Please design the part that joins motor and ball screw in a robot's arm. Millimetres: x from the face toward the slider, y from the centreline, z from the arm's back. It stands at z7 on M4 screws at x8/46, y±13, with 4 mm pins at x8/46, y0. The screw's axis is at z42. Two 8x22x7 angular contact bearings start at x3; an M24x1 ring, 8 long, clamps them. The lock nut's set screw, at x22.5, needs a key from above, and the ring needs locking. A 19 mm coupling turns at x28.5–48.5; its clamp screws are reached from above. The motor's face is at x64: pilot 30x2.5, M4 on a 46 circle. A cover lies at z65, with M3 screws at x10, y±14. Two 12 mm bumpers with M4 studs stand on the front at y±25, z42, and bring 1.8 kN in a crash. The part goes in through a 68 wide opening. Thrust is 270 N peak. Dry indoor use; 400 a year.

Motor and bearings must share one axis, so both seats belong in one piece. I mill it from a 6061-T6 block. The bore only widens toward the motor: 18 mm at the shoulder, 22 at the bearings, 24 at the ring's thread, 26 round the coupling and 30 at the pilot. All of it is therefore bored from one side in one set-up.

The block is 44 mm wide, enough for the motor's screws. Only behind the bumpers does it grow to 62 mm, as a rib 16 mm high, which still passes the 68 mm opening. The crash acts 35 mm above the seat and gives 63 N·m. If the front two screws took all of it over the 56 mm to the rear edge, each would carry about 560 N, which an M4 bears.

A 22 x 24 mm window in the top opens the coupling to a key. One M3 hole at x 22.5 does two jobs: first the key reaches the lock nut through it, then it takes the ring's own set screw.

CAD program (build123d, mm):

```python
"""Y housing."""

import math
from types import SimpleNamespace as Sizes
from build123d import *

PITCH = {2: 0.4, 3: 0.5, 4: 0.7, 5: 0.8, 6: 1.0}
PIN = 4
DOWEL = 5
PRESS, SLIP, PIN_DEPTH = 0.02, 0.02, 6  # reamed so much under, and so much over
LEAD_IN = 0.5
UP = (0, 0, 1)
DOWN = (0, 0, -1)
FORE = (-1, 0, 0)
AFT = (1, 0, 0)


def grid(xs, ys):
    return [(x, y) for x in xs for y in ys]


def both(*sizes):
    return [side * size for size in sizes for side in (-1, 1)]


def row(first, last, count):
    return [first + (last - first) * k / (count - 1) for k in range(count)]


PLATE_T = 12
POST_H = 22
PAD_H = 12
PLATE_TOP = PAD_H + POST_H + PLATE_T
RISER_T = 12
RISER_TOP = PLATE_TOP + RISER_T
GUIDE_EG15 = Sizes(size="Large", width=15, rail_h=12.5, height=24, under=4.5, block_w=34, block_l=56.8, holes=(26, 26), tapped=6, block_screw=(4, 12),
                   screw=(4, 14), pitch=60, sunk=5.3, inlet=(7, 5.7, 18.5))  # inlet: diameter, length and height of the grease nipple
GUIDE_MGW12 = Sizes(size="Wide", width=24, rail_h=8.5, height=14, under=3.4, block_w=40, block_l=46.1, holes=(15, 28), tapped=3.6, block_screw=(3, 6),
                    screw=(4, 10), pitch=40, sunk=4.5, inlet=(2, 0, 11.2))  # an oil hole in place of the nipple
GUIDE_MGN15 = Sizes(size="Small", width=15, rail_h=10, height=16, under=4, block_w=32, block_l=42.1, holes=(20, 25), tapped=4, block_screw=(3, 6),
                    screw=(3, 10), pitch=40, sunk=4.5, inlet=(4.5, 4.5, 13))
DRIVE_15 = Sizes(size="Large", free_size="Large", d=15, root=12.6, journal=12, end=10, fixed=(12, 28, 8), free=(10, 26, 8), clip=(9.6, 13, 1), lock_nut=(19, 8),
                 shoulder=4, shoulder_d=24, ring=30, ring_bore=23, spacer_d=16.5, coupling=(32, 28), hub_screw=(3, 10, 11.5), coupling_room=36,
                 nut_d=28, nut_l=42, flange=(46, 40, 32, 8), nut_holes=(15.5, 11.5), nut_screw=4)
DRIVE_12 = Sizes(size="Small", free_size="Small", d=12, root=10.2, journal=8, end=6, fixed=(8, 22, 7), free=(8, 22, 7), clip=(7.6, 10.5, 0.8), lock_nut=(14, 6.5),
                 shoulder=3, shoulder_d=18, ring=24, ring_bore=17.5, spacer_d=12, coupling=(19, 20), hub_screw=(2, 6, 6.5), coupling_room=26,
                 nut_d=22, nut_l=30, flange=(36, 30, 26, 6), nut_holes=(11.5, 9.5), nut_screw=3)
DRIVE_12_BELT = Sizes(**vars(DRIVE_12) | dict(size="Medium", journal=10, end=8, fixed=(10, 26, 8), lock_nut=(16, 8), shoulder_d=21, ring=28, ring_bore=20, spacer_d=14.5))
SERVO_200 = Sizes(square=60, length=70, flange=6, pilot=50, pilot_h=3, circle=70, screw=5, shaft=14, shaft_l=30, brake=0, torque=0.64, peak=1.91)
SERVO_100 = Sizes(square=40, length=68.5, flange=5, pilot=30, pilot_h=2.5, circle=46, screw=4, shaft=8, shaft_l=25, brake=0, torque=0.32, peak=0.95)
SERVO_100_BRAKE = Sizes(**vars(SERVO_100) | dict(length=109, brake=40.5))
BUMPER_16 = Sizes(piece="Large bumper", d=16, h=20, stud=4)  # X: 10 J in 8 mm, 3.1 kN
BUMPER_12 = Sizes(piece="Medium bumper", d=12, h=16, stud=4)  # Y: 4.5 J in 6.5 mm, 1.8 kN
BUMPER_8 = Sizes(piece="Bumper", d=8, h=10, stud=3)  # Z: 1.1 J in 4 mm, 0.7 kN
BUMPER_STUD = 5
SPACER_L = 3
RING_L = 8
FINE_PITCH = 1
LOCK_X = 5.5
LOCK_SCREW = 3
COVER_T = 3
SEAT_DEPTH = 1
RAIL_GAP = 0.5
END_SCREW_INSET = 6
RIB_MARGIN = 2
TABLE_GAP = 1.5
FLAG_T = 1
COVER_SCREW_Y = 14


class Module:
    """The sizes that follow from a module's own."""

    def __init__(self):
        d, g = self.drive, self.guide
        self.seat = self.floor - SEAT_DEPTH
        self.deck = self.seat + g.height
        self.wing_top = self.height + TABLE_GAP
        self.table_top = self.wing_top + self.table_t
        self.cover_under = self.height - COVER_T
        self.first = (self.end_l + self.housing_x - self.stroke) / 2
        self.last = self.first + self.stroke
        reach = self.slider_l / 2 + self.bumper.h
        self.range = [self.end_l + reach - self.at, self.housing_x - reach - self.at]  # from bumper to bumper
        self.bearings_end = d.shoulder + 2 * d.fixed[2]
        self.thread_end = self.bearings_end + SPACER_L + d.lock_nut[1] + 1
        self.motor_x = self.housing_x + self.housing_l
        self.free_x = self.end_l - 1 - d.free[2]
        self.rail_x = self.end_l + RAIL_GAP
        self.rail_l = self.housing_x - RAIL_GAP - self.rail_x
        holes = int((self.rail_l - 20) // g.pitch) + 1
        self.rail_holes = [self.rail_l / 2 + (k - (holes - 1) / 2) * g.pitch for k in range(holes)]
        self.rail_screws = grid([self.rail_x + x for x in self.rail_holes], self.rails)
        self.blocks = grid(both(self.block_x), self.rails)
        self.block_screws = [(x + u, y + v) for x, y in self.blocks for u, v in grid(both(g.holes[0] / 2), both(g.holes[1] / 2))]
        self.datum_y = max(self.rails) - g.block_w / 2 if self.keel else g.block_w / 2
        self.bumpers = grid(both(self.bumper_y), [self.bumper_z])
        self.rib = [self.bumper_z + z for z in both(self.bumper.d / 2 + RIB_MARGIN)]
        self.nut_screws = [(y, self.axis + z) for y, z in grid(both(d.nut_holes[0]), both(d.nut_holes[1]))]
        self.motor_screws = grid(both(self.motor.circle / 8 ** 0.5), both(self.motor.circle / 8 ** 0.5))
        self.wing_screws = grid(self.wing_screw_xs, both(self.wing_screw_y))
        self.wing_pins = [(-self.wing_pin_x, -self.wing_screw_y), (self.wing_pin_x, self.wing_screw_y)]
        self.end_screws, self.end_pins = (grid([self.end_l - END_SCREW_INSET], ys) for ys in (self.end_screw_ys, both(self.end_pin_y)))
        self.housing_pins = [(x, 0) for x in sorted({x for x, _ in self.housing_screws})]
        self.block_pins = self.end_pins + [(self.housing_x + x, y) for x, y in self.housing_pins]
        self.cover_screws = grid((self.end_cover_x, self.housing_x + self.housing_cover_x), both(COVER_SCREW_Y)) if not self.cover_ports else []
        self.board_y = self.flag_y - FLAG_T / 2
        self.board_x = self.first + self.flag_x - 32
        self.board_l = self.stroke + 68
        self.board_holes = row(5, self.stroke + 49, math.ceil((self.stroke + 44) / 150) + 1)
        self.sensors = (27, self.stroke + 17, self.stroke + 37)  # near limit, home, far limit; home lies at the motor end, so Z homes upward
        self.board_screws = [(self.board_x + x, self.board_y) for x in self.board_holes]


class BaseSlide(Module):
    name, stroke, lead, at = "X", 250, 20, 269
    length, width, height, wall_top, wall, lip, groove = 584, 130, 76, 55, 5, 59, 15
    ports, cover_ports, cover_half, channel = grid(both(60), [27]) + grid(both(29), [6]), grid(both(35), [71.5]), 56, 42
    table_l, table_t, wing, recess = 130, 9, 67, 30
    guide, drive, motor, floor, axis = GUIDE_EG15, DRIVE_15, SERVO_200, 10, 41
    rails, block_x, slider_l = both(38), 30, 108
    half, shelf_top, keel, keel_z, nut_x, pocket, pocket_r, web = 57.5, 66.5, 20.5, 24, 48, 26, 5.5, 8
    wing_screw, wing_screw_xs, wing_screw_y, wing_pin_x = 4, (-44, 0, 44), 62, 25
    table_screw, table_holes, table_dowel, table_dowels = 6, grid(both(48), both(48)), DOWEL + SLIP, grid([0], both(48))
    bumper, bumper_y, bumper_z = BUMPER_16, 36, 45
    end_l, end_half, end_top, end_screw_ys, end_pin_y, block_screw = 18, 46, 66, both(8, 40), 20, 5
    housing_x, housing_l, housing_half, housing_top, housing_screws = 427, 77, 30, 71.5, grid((10, 60), both(12))
    flag_x, flag_y, socket, earth = 20, -12, (-40, 24), (512, -52)
    mount_screw, mount_holes, mount_dowels = 6, grid((40, 292, 544), both(53.5)), grid((166, 418), [53.5])


class SmallModule(Module):
    height, wall_top, groove, cover_ports, end_cover_x = 68, 53, 26, [], 10
    table_l, table_t = 110, 9
    floor, axis, rails = 8, 42, [0]
    shelf_top, keel, nut_x, pocket, pocket_r, web = 60.5, 0, 11, 19.5, 4.5, 5.5
    end_l, end_top, block_screw = 16, 65, 4
    housing_half, housing_top, flag_x, wing_pin_x, table_screw, mount_screw = 22, 65, 0, 0, 5, 5


class Arm(SmallModule):
    name, stroke, lead, at, motor = "Y", 300, 20, 281, SERVO_100
    length, width, lip, cover_half, channel, wing, recess = 584, 86, 34, 32, 0, 43, 14
    wall, earth = 8, (560, 28)
    ports, socket = grid(both(37.5), (12, 40)), (0, 24)
    table_l = 100  # shorter than the adapter, so that it stays clear of the cover's screws when the bumpers are squeezed
    table_holes, table_dowel, table_dowels = grid(both(41), both(36)), DOWEL + SLIP, grid([0], both(24))
    guide, block_x, drive = GUIDE_MGW12, 23.5, DRIVE_12  # the wide rail bears Z's 9 N m of roll with 140 N m static
    slider_l, half, flag_y, wing_screw, wing_screw_xs, wing_screw_y = 78, 32, -26.5, 4, both(22), 38
    bumper, bumper_y, bumper_z, end_half, end_screw_ys, end_pin_y = BUMPER_12, 25, 42, 31, both(6, 25), 15
    housing_x, housing_l, housing_cover_x, housing_screws = 433, 64, 10, grid((8, 46), both(13))
    mount_holes, mount_dowels = grid((437, 487, 537), both(29)), grid((462, 512), [0])


class Upright(SmallModule):
    name, stroke, lead, at, motor = "Z", 150, 10, 145, SERVO_100_BRAKE
    length, width, wall, lip, cover_half, channel, wing, recess = 310, 68, 4, 28.5, 26, 10, 36, 14
    ports = grid(both(29.5), (5.5, 43))
    wing_screw, wing_screw_xs, wing_screw_y, housing_cover_x = 3, both(40), 31.5, 15
    table_holes = grid(both(20, 40), both(22.5))  # the tool face
    table_dowel, table_dowels = PIN, grid([0], both(22.5))
    guide, block_x, drive, slider_l, half, flag_y = GUIDE_MGN15, 25, DRIVE_12_BELT, 90, 25, -22.5
    bumper, bumper_y, bumper_z, end_half, end_screw_ys, end_pin_y = BUMPER_8, 21, 27.5, 25, both(20), 10
    housing_x, housing_l, housing_screws = 282, 28, grid((5.5, 22.5), both(13))
    housing_half = 21  # its top lies within the flat of the cover's underside
    mount_holes, mount_dowels = grid((94, 134), both(22)), grid([114], both(22))


X, Y, Z = BaseSlide(), Arm(), Upright()
LEAD_WAY_L, LEAD_WAY_Y, LEAD_WAY_H = 58, -17, 8  # the sensor lead is laid from the side into this rebate of the X housing
X_CENTRE, X_START, ARM_BACK, ARM_Z, Y_START, Z_BOTTOM = 236, -294, -28, 199, -251, 85
ADAPTER_T = 12
X.place = Plane((X_CENTRE, X_START, RISER_TOP), (0, 1, 0), UP).location
Y.place = Plane((Y_START, ARM_BACK, ARM_Z), (1, 0, 0), (0, -1, 0)).location
Z.place = Plane((Y_START + Y.at, ARM_BACK - Y.table_top - ADAPTER_T, Z_BOTTOM), UP, (0, -1, 0)).location
HEAD_PLATE_T = 8
MOTOR_PLATE_T = 5
PULLEY_FACE = 12
PULLEY_HUB = 7
PULLEY_Z, PULLEY_L = HEAD_PLATE_T + MOTOR_PLATE_T + 1, PULLEY_FACE + PULLEY_HUB
Z.thread_end, Z.screw_end = Z.length + PULLEY_Z - Z.housing_x, Z.length + PULLEY_Z + PULLEY_L
for module in (X, Y):
    module.screw_end = module.motor_x - module.motor.shaft_l - 1
PLUG_REACH, Y.plug_drop, Z.plug_drop = 28, 29, 45


def facing(way, level, points):
    """Places on a face that looks along an axis; the points give the two other coordinates."""
    k = [abs(w) for w in way].index(1)
    return [Plane((*p[:k], level, *p[k:]), z_dir=way).location for p in points]


def block(xs, ys, zs, mode=Mode.ADD):
    with Locations((min(xs), min(ys), min(zs))):
        Box(max(xs) - min(xs), max(ys) - min(ys), max(zs) - min(zs), align=Align.MIN, mode=mode)


def drilled(places, d, depth):
    with Locations(*places):
        Cylinder(d / 2, depth, align=(Align.CENTER, Align.CENTER, Align.MAX), mode=Mode.SUBTRACT)


def tapped(places, size, depth):
    """A blind thread, with its core hole three pitches deeper."""
    drilled(places, size, depth)
    drilled(places, size - PITCH[size], depth + 3 * PITCH[size])


def turned(points, plane=Plane.XZ, mode=Mode.ADD):
    """Revolves an outline of (radius, height) points about the plane's second axis."""
    with BuildSketch(plane) as outline:
        Polygon(*points, align=None)
    revolve(outline.sketch, Axis(plane.origin, plane.y_dir), mode=mode)


def along_screw(m):
    return Plane((0, 0, m.axis), (0, 1, 0), DOWN)


def housing_bore(m):
    """(radius, x) from the shoulder to the motor: bearing seat H7, the ring's thread, the coupling's room, pilot H7."""
    d, seat, ring = m.drive, m.drive.fixed[1] / 2, m.drive.ring / 2
    core, ring_end = ring - FINE_PITCH / 2, m.bearings_end + RING_L + 1
    points = [(d.shoulder_d / 2, 0), (d.shoulder_d / 2, d.shoulder), (seat, d.shoulder), (seat, m.bearings_end - 0.5), (core, m.bearings_end),
              (core, m.bearings_end + 2), (ring, m.bearings_end + 2), (ring, ring_end)]
    if m is not Z:
        pilot, pilot_x = m.motor.pilot / 2, m.housing_l - m.motor.pilot_h - 1
        points += [(d.coupling_room / 2, ring_end), (d.coupling_room / 2, pilot_x), (pilot, pilot_x), (pilot, m.housing_l - LEAD_IN), (pilot + LEAD_IN, m.housing_l)]
    return points


m = Y

with BuildPart() as support:
    block((0, m.housing_l), both(m.housing_half), (m.seat, m.housing_top))
    block((0, m.housing_l), both(m.end_half), m.rib)
    turned([(0, 0), *housing_bore(m), (0, m.housing_l)], along_screw(m), Mode.SUBTRACT)
    if m is not Z:
        # The coupling's clamp screws are reached through this window.
        with BuildSketch(Plane.XY.offset(m.housing_top)), Locations((m.screw_end - m.housing_x + 2, 0)):
            RectangleRounded(m.drive.coupling[1] + 2, m.drive.coupling_room - 2, 4.5)
        extrude(amount=m.axis - m.housing_top, mode=Mode.SUBTRACT)
        tapped(facing(AFT, m.housing_l, [(y, m.axis + z) for y, z in m.motor_screws]), m.motor.screw, 9.5)
    if m is X:
        with BuildSketch(Plane.XY.offset(m.seat)), Locations((0, LEAD_WAY_Y - m.housing_half / 2)):
            RectangleRounded(2 * LEAD_WAY_L, m.housing_half, 8.5)
        extrude(amount=LEAD_WAY_H, mode=Mode.SUBTRACT)
    tapped(facing(DOWN, m.seat, m.housing_screws), m.block_screw, 10)
    # The key reaches the lock nut's set screw through this hole; then the ring's set screw goes into it.
    drilled(facing(UP, m.housing_top, [(m.bearings_end + LOCK_X, 0)]), LOCK_SCREW, m.housing_top - m.axis)
    drilled(facing(DOWN, m.seat, m.housing_pins), PIN - PRESS, PIN_DEPTH)
    tapped(facing(FORE, 0, m.bumpers), m.bumper.stud, BUMPER_STUD + 1.5)
    if m.cover_screws:
        tapped(facing(UP, m.housing_top, grid([m.housing_cover_x], both(COVER_SCREW_Y))), 3, 6.5)

result = support.part
```
